Lower half of a drone's removable battery case, slid in from the tail. 100,000 a year.

Datum: centre of the bay's mouth, on its floor.

- Bay: 28.8 mm wide, 11.3 mm high, 66.1 mm deep. The case stops against the mouth.
- Two sprung contacts, 5 mm wide, at x = ±7.5, 8 mm up, meet terminals 61.8 mm inside. Each pushes outward with up to 3.7 N.
- Terminals: 0.3 mm strip, 6 mm wide, clipped over the front wall. Coins and keys must not bridge them.
- Catch: the edge of an 11 mm wide window in the 1 mm floor, 3.2 mm inside. Released by a fingertip.
- Rails in the floor's corners, 2.1 mm wide and 1.5 mm high, from 0.8 to 12.5 mm inside, must refuse an upside-down case.
- Contents: cell 25 by 42 by 7.5 mm, its long edges rounded by 2.5 mm. Charger board 15 by 10 by 0.8 mm, with a socket 7.5 by 2.5 mm facing out.
- A flat lid, 1 mm thick, is joined on top permanently. A tab under it closes the rear wall over the socket.

The tray is an ABS moulding with 1.0 mm walls, which leaves room for a 25 mm cell in a 28.3 mm case and welds well to a lid of the same plastic. Behind the mouth it widens to 31.2 mm, as a grip and a stop.

The latch is a tongue in the floor, 8 mm wide and 11.5 mm long. Its nib reaches 0.7 mm into the window. Lifting it that far strains the root by 1.5 × 1 × 0.7 / 11.5² = 0.8 %, which ABS bears repeatedly.

The lower edges are cut off by 2.3 mm to pass the rails. The upper edges are not, so an inverted case stops. Ribs beside each terminal stand 1.5 mm proud and leave the 0.3 mm strip 1.2 mm deep, out of a coin's reach. In front of the lid they rise 0.4 mm above the rim. Level with the rim they would end less than 0.1 mm over the strip's bend, and a key laid across them against the lid could bridge the terminals; at this height it stays almost 0.5 mm above the strip. The raised tops stand 0.2 mm clear of the lid, so that they don't hinder its welding, and pass 0.8 mm under the bay's roof. Ledges carry the charger and take the plug's push. A groove 0.5 mm wide in the rim receives the lid's weld.

CAD program (build123d, mm):

```python
"""Battery tray, in the drone's coordinates: the brief's datum is at (0, TAIL_Y, BELLY_Z), and the case slides in toward -y."""

import math
from functools import cache
from build123d import *

RIB = 1.0
DRAFT = 0.8  # degrees
SHUT_OFF = 3  # degrees, on the edges of windows, where the mould's halves shut on each other
INSIDE_R = 0.5
PLAY = 0.1  # a side, between moulded faces
FIT = 2 * PLAY
BELLY_Z = 12
TAIL_Y = 58.5
SLIT = 1.0
BAY_X = 14.4
BAY_TOP_Z = 23.3
CONTACT_X = 7.5
STRIP = 0.3
PACK_X, PACK_Y, PACK_Z, PACK_GRIP_X = BAY_X - 0.25, (-3, 62), (BELLY_Z + PLAY, BAY_TOP_Z - 0.2), 15.6
PACK_WALL = 1.0
PACK_RIM_Z = PACK_Z[1] - PACK_WALL
PACK_KEY = 2.3
SHROUD_X, SHROUD_PROUD, SHROUD_HIGH, PACK_LEAD_IN = 3.6, 1.5, 0.4, (1.2, 0.6)  # a rib on each side of each terminal, higher than the rim, keeps coins and keys off from the front and from above; chamfers of the ribs and the lid
WELD_W, WELD_RIDGE_H = 0.5, 0.3  # the lid is moulded with a sharp ridge, which melts and fills a groove half as deep in the tray's rim
CELL_SIZE = (25, 42, 7.5)
LATCH_Y = (51.5, 55)
LATCH_W = 8
LATCH_ROOT_Y = 43.5
LATCH_HIGH = 0.8
CHARGER_SIZE, CHARGER_Z, USB_SIZE = (15, 10, 0.8), PACK_Z[0] + PACK_WALL + 1.2, (7.5, 5, 2.5)  # micro-USB B; the board also stops the latch
CHARGER_Y = PACK_Y[1] - PACK_WALL - 0.3  # its rear edge
TERMINAL_W = 6
SLOPE, SHUT_SLOPE = (math.tan(math.radians(angle)) for angle in (DRAFT, SHUT_OFF))


def both_sides(half):
    return [*half, *((-x, y) for x, y in reversed(half))]


def inset(points, by):
    """An anticlockwise polygon with each side moved inward."""
    moved = []
    for before, here, after in zip([points[-1], *points], points, [*points[1:], points[0]]):
        a, b = (Vector(p[1] - q[1], q[0] - p[0]).normalized() for p, q in ((before, here), (here, after)))
        corner = Vector(here) + (a + b) * (by / (1 + a.dot(b)))
        moved.append((corner.X, corner.Y))
    return moved


def stack(*levels):
    """A faceted solid through polygons, each given as (z, points), or with a radius for its two front corners."""
    with BuildPart() as solid:
        for z, points, *radius in levels:
            with BuildSketch(Plane.XY.offset(z)) as level:
                Polygon(*points, align=None)
                if radius:
                    fillet(level.vertices().sort_by(Axis.Y)[:2], *radius)
        loft(ruled=True)
    return solid.part


def drafted(points, narrow_z, wide_z, slope=SLOPE):
    """A prism that has the given outline at narrow_z and grows by the draft toward wide_z."""
    return stack((narrow_z, points), (wide_z, inset(points, -abs(wide_z - narrow_z) * slope)))


def block(x0, x1, y0, y1, narrow_z, wide_z, slope=SLOPE):
    (x0, x1), (y0, y1) = sorted((x0, x1)), sorted((y0, y1))
    return drafted([(x0, y0), (x1, y0), (x1, y1), (x0, y1)], narrow_z, wide_z, slope)


def across(profile, half):
    """A side profile of (y, z) points, drawn out to both sides of x = 0."""
    with BuildPart() as solid:
        with BuildSketch(Plane.YZ):
            Polygon(*profile, align=None)
        extrude(amount=half, both=True)
    return solid.part


def pair(*points):
    return [(side * x, y) for x, y in points for side in (1, -1)]


def pack_plan(wall):
    """The grip at its end is wider than the bay, and stops it."""
    (y0, y1), step = PACK_Y, TAIL_Y + 0.1
    return inset(both_sides([(PACK_X - 1, y0), (PACK_X, y0 + 1), (PACK_X, y1 - 1), (PACK_X - 1, y1)] if wall else
                            [(PACK_X - 1, y0), (PACK_X, y0 + 1), (PACK_X, step), (PACK_GRIP_X, step), (PACK_GRIP_X, y1 - 1), (PACK_GRIP_X - 1, y1)]), wall)


def usb_notch():
    half = USB_SIZE[0] / 2 + FIT
    return block(-half, half, PACK_Y[1] - PACK_WALL - 0.4, PACK_Y[1] + 0.2, CHARGER_Z + CHARGER_SIZE[2] - FIT, PACK_RIM_Z + 1, SHUT_SLOPE)


def pack_keys(wall):
    """What is cut off the tray's two lower edges, up to its grip; with a wall, off the whole length of the room in it."""
    x, z, size = PACK_X - (PACK_RIM_Z - PACK_Z[0]) * SLOPE - PACK_KEY - wall * math.sqrt(2) - 1, PACK_Z[0] - 1, PACK_KEY + 4
    with BuildPart() as keys:
        with BuildSketch(Plane.XZ.offset(-PACK_Y[1] if wall else -TAIL_Y - 0.1)):
            Polygon((x, z), (x + size, z), (x + size, z + size), align=None)
            mirror(about=Plane.YZ)
        extrude(amount=PACK_Y[1] - PACK_Y[0] + 4, dir=(0, -1, 0))
    return keys.part


def weld_seam(melted=True):
    """Along the middle of the tray's rim, short of the terminals and the socket: the weld, or the ridge that it is made from."""
    x, (y0, y1) = PACK_X - PACK_WALL / 2, PACK_Y
    section = both_sides([(WELD_W / 2, -WELD_RIDGE_H / 2), (WELD_W / 2, 0)]) if melted else [(-WELD_W / 2, 0), (0, -WELD_RIDGE_H), (WELD_W / 2, 0)]
    runs = [((0, y0 + PACK_WALL / 2), 90, 2 * CONTACT_X - TERMINAL_W - 1)]
    runs += [(at, 0, y1 - y0 - 3) for at in pair((x, (y0 + y1) / 2))] + [(at, 90, x - USB_SIZE[0] / 2 - 2) for at in pair(((x + USB_SIZE[0] / 2) / 2, y1 - PACK_WALL / 2))]
    return [Pos(*at, PACK_RIM_Z) * Rot(0, 0, turn + 90) * across(section, length / 2) for at, turn, length in runs]


@cache
def make_battery_tray():
    floor, lean = PACK_Z[0] + PACK_WALL, (PACK_RIM_Z - PACK_Z[0]) * SLOPE
    with BuildPart() as room:
        add(stack((floor, pack_plan(PACK_WALL + lean)), (PACK_RIM_Z, pack_plan(PACK_WALL))))
        add(pack_keys(PACK_WALL), mode=Mode.SUBTRACT)
        fillet(room.edges().filter_by_position(Axis.Z, PACK_Z[0], PACK_RIM_Z - 1), INSIDE_R)
    with BuildPart() as tray:
        add(stack((PACK_Z[0], inset(pack_plan(0), lean)), (PACK_RIM_Z, pack_plan(0))))
        tip_y, ramp = PACK_Y[0] - SHROUD_PROUD, PACK_LEAD_IN[0]
        shroud = across([(tip_y + ramp + lean, PACK_Z[0]), (PACK_Y[0] + 0.5, PACK_Z[0]), (PACK_Y[0] + 0.5, PACK_RIM_Z), (tip_y, PACK_RIM_Z), (tip_y + lean, PACK_Z[0] + ramp)], PACK_X)
        for x, _ in pair(*((CONTACT_X + side * (SHROUD_X + RIB / 2), 0) for side in (1, -1))):
            add(shroud & block(x - RIB / 2, x + RIB / 2, tip_y - 1, PACK_Y[0] + 1, PACK_Z[0] - 1, PACK_RIM_Z + 1))
            add(block(x - RIB / 2, x + RIB / 2, tip_y + PLAY, PACK_Y[0] - FIT, PACK_RIM_Z + SHROUD_HIGH, PACK_RIM_Z - 0.5))  # its raised top, clear of the lid
        add(pack_keys(0), mode=Mode.SUBTRACT)
        fillet([edge for edge in tray.edges() if edge.length > CELL_SIZE[1] and edge.center().Z < PACK_RIM_Z - 1], INSIDE_R + PACK_WALL)
        add(room.part, mode=Mode.SUBTRACT)
        add(across([(LATCH_Y[0], PACK_Z[0]), (LATCH_Y[1] - 1.2, PACK_Z[0] - LATCH_HIGH), (LATCH_Y[1], PACK_Z[0] - LATCH_HIGH), (LATCH_Y[1], PACK_Z[0])], LATCH_W / 2))
        with BuildSketch(Plane.XY.offset(PACK_Z[0])), Locations((0, LATCH_ROOT_Y)):
            Rectangle(LATCH_W + 2 * SLIT, LATCH_Y[1] - LATCH_ROOT_Y + SLIT, align=(Align.CENTER, Align.MIN))
            Rectangle(LATCH_W, LATCH_Y[1] - LATCH_ROOT_Y, align=(Align.CENTER, Align.MIN), mode=Mode.SUBTRACT)
        extrude(amount=PACK_WALL, mode=Mode.SUBTRACT)
        for side in (1, -1):
            ledge, front = (side * (CHARGER_SIZE[0] / 2 - 1.2), side * CHARGER_SIZE[0] / 2), CHARGER_Y - CHARGER_SIZE[1] - PLAY
            add([block(*ledge, front, PACK_Y[1] - 0.6, CHARGER_Z, floor), block(*ledge, front - 2, front, CHARGER_Z + 1, floor)])  # carry the charger, and take the plug's push
            with Locations((side * CONTACT_X, PACK_Y[0], PACK_RIM_Z)):
                Box(TERMINAL_W + FIT, 4, 2 * STRIP, mode=Mode.SUBTRACT)
        add([usb_notch(), *weld_seam()], mode=Mode.SUBTRACT)
    return tray.part


result = make_battery_tray()
```
